The part is the moving rod of an outdoor actuator, 20,000 a year. It pushes and pulls 2000 N; fully out, the mounting pins are 505 mm apart.

From the rod's rear face:
- A brass nut screws in at 0 with an M16x1 plug 8 mm long, and seats on that face.
- The mounting eye screws in at the front with an equal plug. Its shim's rear face must lie at 223.1 mm. Each plug has about five full turns of thread.
- Inside, a Ø12 screw passes through, and a Ø14.7 plastic guide on its tip travels between 8.5 and 215 mm.
- Outside, the rod slides in a plastic bush of Ø20.16 bore and through an O-ring of 1.8 mm cord in a Ø22.8 seat. Both are already in their cap when it is slipped on over the rod's front end.

The outside meets rain and dust and must not wear the seal. Keep it light.

Bush and seal set the outside at Ø20, which squeezes the O-ring from 1.8 to 1.4 mm, or 22%. The tip guide sets the bore at Ø15. A drawn 6061-T6 tube of 20 x 2.5 mm therefore needs no boring along its length.

It is stiff enough: taken as a column over the full 505 mm, it buckles at π² x 69,000 x 5,370 / 505² = 14 kN, seven times the load. Steel would only add mass.

Both ends are faced to 223.1 mm and tapped M16x1, 10 mm deep, so the 8 mm plugs seat on the faces and not in the thread. There the wall is 2 mm, and 2000 N on 113 mm² gives 18 MPa. Five turns of thread shear at about 11 MPa.

At the rear a small 0.3 mm chamfer keeps a wide end face for the joint and takes off the sharp edge. At the front that is too little for the seal: in its seat the O-ring's hole is 22.8 - 2 x 1.8 = 19.2 mm, but a 0.3 mm chamfer starts at Ø19.4, so the end can cut the ring as it goes on. The front therefore has a lead-in 2 mm long at 15° to the axis, starting at Ø18.9, with its edges rounded to 0.3 mm. That leaves the eye's shim, of 16.2 mm bore, a flat face out to Ø18.5, where 2000 N on 62 mm² gives 32 MPa. The tube is polished for the seal, and 6061 stands the rain without a coating, but not the dust: grit held at the seal scores the soft bare metal, and the scores wear the seal. The outside is therefore hard anodised, 25 µm thick, with the tapped ends plugged, and polished again; the coat has about 400 HV against the metal's 110. It adds about 0.025 mm to the diameter, which leaves 0.135 mm of the bush's 0.16 mm of play and brings the O-ring's squeeze to 23%.

The model, in build123d:

```python
"""Rod."""

from build123d import *

HOLE_SPAN = 305
OVERRUN = 1.5  # from a limit switch to the hard stop; the braked motor stops in 0.35
THIN_GASKET, THICK_GASKET, SQUEEZE = 0.5, 1, 0.2  # full-face gaskets: the screws' force squeezes them, whatever the sheet's tolerance
THIN_GAP, THICK_GAP = THIN_GASKET * (1 - SQUEEZE), THICK_GASKET * (1 - SQUEEZE)
COVER_X = 30
HOUSING_X = COVER_X + THIN_GAP
SOCKET_H = 28
LIP_H = 1.3
TUBE_X = HOUSING_X + SOCKET_H + THICK_GAP
ROD_D = 20  # before hard anodising, which adds 0.025
EYE_L = 17.5
EYE_NOSE = 8
ROD_BORE = 15
ROD_THREAD = 16
EYE_X = HOLE_SPAN + EYE_NOSE - EYE_L
EYE_SHIM = (16.2, 19.6, 0.3)  # peeled from 0.6, 9 degrees a leaf, until the eye comes tight with its hole parallel to the actuator's rear mounting hole
SLIDER_X, SLIDER_L = TUBE_X + LIP_H + OVERRUN, 10
HEXAGON_L = SLIDER_L + 0.1  # the nut's hexagon is 0.1 longer than the plastic slider on it, so the rod seats on the nut and leaves the slider free
ROD_X = SLIDER_X + HEXAGON_L
ROD_L, ROD_THREAD_L, ROD_CHAMFER = EYE_X - EYE_SHIM[2] - ROD_X, 10, 0.3
ENTRY_D, ENTRY_L, ENTRY_R = 18.93, 2, 0.3  # the front end's lead-in for the O-ring, 15 degrees to the axis, and the rounding of its edges


def half_section(*corners):
    """What is revolved about z: corners as (diameter, z)."""
    with BuildSketch(Plane.XZ) as sketch:
        with BuildLine():
            Polyline(*[(d / 2, z) for d, z in corners], close=True)
        make_face()
    return sketch.sketch


with BuildPart() as part:
    revolve(half_section(
        (ROD_THREAD, 0), (ROD_D - 2 * ROD_CHAMFER, 0), (ROD_D, ROD_CHAMFER), (ROD_D, ROD_L - ENTRY_L), (ENTRY_D, ROD_L), (ROD_THREAD, ROD_L),
        (ROD_THREAD, ROD_L - ROD_THREAD_L), (ROD_BORE, ROD_L - ROD_THREAD_L), (ROD_BORE, ROD_THREAD_L), (ROD_THREAD, ROD_THREAD_L)), Axis.Z)
    front_edges = part.edges().filter_by(GeomType.CIRCLE).filter_by_position(Axis.Z, ROD_L - ENTRY_L - 0.01, ROD_L + 0.01)
    fillet(front_edges.sort_by(SortBy.RADIUS)[-2:], ENTRY_R)  # the smallest is the thread's mouth

result = part.part
```
